A drone stands on two skids, each carried by two of these. They lean outward by 22 degrees.

Measured from the skid's axis, along the part:

- Lower fitting: 20 mm bore, open down to 10.5.
- Upper fitting: 20.1 mm bore with its mouth at 418 and its stop at 451.6.
- M4 bolts cross it in the plane of the lean at 30 and 386, and fore and aft at 333 and 431.6.
- In a one-sided landing, 245 N acts straight up at the skid. Count only on the upper fitting to hold it.
- Stones, mud and chemicals. It gets knocked in vans.

Low mass matters. The yearly number is 2,000.

Of the 245 N, 245 x sin 22° = 92 N bends the leg. The moment grows toward the top, to 38 N m at the upper fitting's mouth.

A 6061-T6 tube of 20 x 1.5 has a modulus of 375 mm3, so it sees 102 MPa there. The weakest place is the bolt hole at 386, which cuts the outermost fibres: 35 N m on 268 mm3 is 132 MPa, plus 3 from the push along the leg, against a yield of about 240. A wall of 1 mm would bring that to about 180 and dent more easily.

The holes at 333 and 431.6 run fore and aft, along the neutral axis, so they cost almost no strength where the bending is high.

It is sawn to 440.6, from 11 to the upper stop, which leaves 0.5 at the bottom. Four 4.5 mm cross holes are drilled, and the tube is anodised.

CAD program (build123d, mm):

```python
"""Leg. z = 0 is its lower end, 11 up from the skid's axis. The second pair of holes runs fore and aft, along the neutral axis."""

import math
from build123d import *

ARM_Z = 490
M4_CLEAR = 4.5
BODY_DEPTH = 44
LEG_SPLAY = 22
LEG_D = 20
LEG_WALL = 1.5
FOOT_D = 36
LEG_START, LEG_SEAT, LEG_BOLT_DOWN = 11, 10, 30
SKID_BOLT_Z = 30
TANK_BOLT_Z = 323
BRACKET_Z = 386
SADDLE_BOLT_Z = 10
SKID_Z = FOOT_D / 2
SPLAY = math.radians(LEG_SPLAY)
LEG_REACH = (ARM_Z - BODY_DEPTH - SKID_Z) / math.cos(SPLAY)
LEG_L = LEG_REACH - LEG_SEAT - LEG_START
CUT = Mode.SUBTRACT


def ring(bore, outside, height):
    with BuildPart() as part:
        with BuildSketch():
            Circle(outside / 2)
            Circle(bore / 2, mode=CUT)
        extrude(amount=height)
    return part.part


with BuildPart() as part:
    add(ring(LEG_D - 2 * LEG_WALL, LEG_D, LEG_L))
    with Locations(*[(0, 0, z - LEG_START) for z in (SKID_BOLT_Z, BRACKET_Z)]):
        Cylinder(M4_CLEAR / 2, 30, rotation=(0, 90, 0), mode=CUT)
    with Locations(*[(0, 0, z - LEG_START) for z in (TANK_BOLT_Z + SADDLE_BOLT_Z, LEG_REACH - LEG_BOLT_DOWN)]):
        Cylinder(M4_CLEAR / 2, 30, rotation=(90, 0, 0), mode=CUT)

result = part.part
```
